This piece closes the front of a 57 mm square electric rod actuator and holds its thrust bearings. 1,000 are needed a year. Distances run forward from the case's front end.

- Case: 47 mm bore; a 3 mm earthing pin, 10 mm long, crosses the joint 16.3 mm to the left of the axis, seen from the front, and 24.3 mm below it.
- Bearing outer rings, with a 47 × 37 mm shim: face at −5 mm. They pull forward with up to 5.5 kN.
- Four M5 tie rods on a 45.8 mm square, ending at 10 mm.
- Turning locknut, 34 mm across, up to 1 mm; its shaft up to 1.5 mm.
- Guide bushing: 25.4 mm head seated at 19 mm; behind it 23 mm diameter for 4.2 mm, 22 mm with an O-ring to 11 mm, then M20 × 1, ending at 4 mm. It takes 3.2 kN forward and must not unscrew.
- Splash shield: 38.1 mm diameter, 2 mm long, against a face at 11 mm.
- Water jets outside.

The bearing pull has to reach four tie rods, so the plate is 11 mm thick and its M5 threads run right through, about two diameters deep in aluminium. It is 6061, turned first so that spigot, thread and bushing seats share one axis, then milled square and anodised black. The earthing pin's hole, the joint face against the case and all threads are masked for this, because the oxide insulates and would cut the plate off from earth.

The spigot is 46.96 mm across and 5 mm long, which brings its end on to the bearing shim. A groove 1.2 mm deep squeezes a 1.5 mm O-ring by a fifth. Inside, a 41 mm bore clears the locknut by 3.5 mm all round and still leaves 1.8 mm under the O-ring groove.

At the front, a 35 mm boss carries the bushing. Its wall is 6 mm thick round the 23 mm land, enough for an M3 set screw from below that locks the bushing. That screw sits ahead of the bushing's O-ring, so its hole is no leak. The bushing's head is sunk 1 mm into the boss.

The part in CadQuery (millimetres):

```python
"""Face plate. Here z runs rearward from the plate's front face, so the case's front end is at z = 11; y is up, and x points left seen from the front."""

from math import sqrt
import cadquery as cq

FRAME = 57
PLATE_T = 11
PLATE_R = 3
EDGE = 0.3
TIE_PITCH = 45.8
TIE_D = 5
COUNTERSINK = 0.4
SPIGOT_L = 5.5
SPIGOT_PLAY = 0.04
GLAND_W = 2
GLAND_DEEP = 1.2
GLAND_AT = 1.5
DOWEL = (16.3, -24.3)
DOWEL_D = 3
DOWEL_DEEP = 5.5
PILOT_D, PILOT_L, BOSS_D, BOSS_L = 38.1, 2, 35, 9
HEAD_L = 9
SINK_D, SINK_DEEP = 26.5, 1
Y_NOSE = -BOSS_L + SINK_DEEP - HEAD_L
LAND_D = 23
NOSE_THREAD = 20
STEP_D, STEP_AT = 22, 4.2  # the O-ring's land is smaller, so that the ring passes the set screw's hole untouched
Y_LOCK = -5.3
THRUST_D = 47
Y_THRUST = PLATE_T + SPIGOT_L
SHIM_T = 0.5
Y_PLATE_END = Y_THRUST - SHIM_T

PLATE_FRONT = [(BOSS_D, -BOSS_L, 1.2), (BOSS_D, -PILOT_L), (PILOT_D, -PILOT_L, EDGE), (PILOT_D, 0)]
PLATE_SPIGOT = [(THRUST_D - SPIGOT_PLAY, PLATE_T), (THRUST_D - SPIGOT_PLAY, Y_PLATE_END, 0.5)]
Y_STEP, Y_NOSE_THREAD, Y_NUT_ROOM, NUT_ROOM = Y_NOSE + HEAD_L + STEP_AT + 0.1, 1, 7, 41
PLATE_SEAT = [(SINK_D, -BOSS_L, EDGE), (SINK_D, SINK_DEEP - BOSS_L), (LAND_D, SINK_DEEP - BOSS_L, 0.2), (LAND_D, Y_STEP), (STEP_D, Y_STEP + 0.7),
              (STEP_D, Y_NOSE_THREAD)]
PLATE_ROOM = [(NUT_ROOM, Y_NUT_ROOM), (NUT_ROOM, Y_PLATE_END, EDGE)]


def chamfered(rows, inside=False):
    """The rows as (diameter, z) points, with each chamfer drawn; a chamfer at an end runs to the end face."""
    points, face = [], 1 if inside else -1
    for k, (d, z, *cut) in enumerate(rows):
        if not cut:
            points.append((d, z))
            continue
        for near in (k - 1, k + 1):
            to_d, to_z = rows[near][:2] if 0 <= near < len(rows) else (d + face, z)
            run = sqrt(((to_d - d) / 2) ** 2 + (to_z - z) ** 2)
            points.append((d + (to_d - d) * cut[0] / run, z + (to_z - z) * cut[0] / run))
    return points


def turned(rows, inside=False):
    """A turned solid, or the room that a bore takes."""
    outer = [(d / 2, z) for d, z in chamfered(rows, inside)]
    section = [(0, outer[0][1])] + outer + [(0, outer[-1][1])]
    return cq.Workplane("XZ").polyline(section).close().revolve(360, (0, 0, 0), (0, 1, 0))


def dowel_hole(z, way):
    """For the spring pin, in a joint face at z, drilled rearward (1) or forward (-1)."""
    hole = turned([(DOWEL_D, z), (DOWEL_D, z + way * DOWEL_DEEP), (0.01, z + way * (DOWEL_DEEP + 0.3 * DOWEL_D))])
    return hole.translate((*DOWEL, 0))


gland = (
    cq.Workplane("XY", origin=(0, 0, PLATE_T + GLAND_AT))
    .circle(THRUST_D / 2 + 1)
    .circle(THRUST_D / 2 - GLAND_DEEP)
    .extrude(GLAND_W)
)
seat = turned(PLATE_SEAT + [(NOSE_THREAD, Y_NOSE_THREAD), (NOSE_THREAD, Y_NUT_ROOM)] + PLATE_ROOM, inside=True)
lock = cq.Workplane("XZ").center(0, Y_LOCK).circle(3 / 2).extrude(PILOT_D)

part = (
    cq.Workplane("XY")
    .box(FRAME, FRAME, PLATE_T, centered=(True, True, False))
    .edges("|Z").fillet(PLATE_R)
    .faces("<Z").edges().chamfer(EDGE)
    .union(turned(PLATE_FRONT))
    .union(turned(PLATE_SPIGOT))
    .cut(gland)
    .cut(seat)
    .copyWorkplane(cq.Workplane("YX"))
    .rarray(TIE_PITCH, TIE_PITCH, 2, 2)
    .cskHole(TIE_D, TIE_D + 2 * COUNTERSINK, 90)
    .cut(dowel_hole(PLATE_T, -1))
    .cut(lock)
)

result = part
```
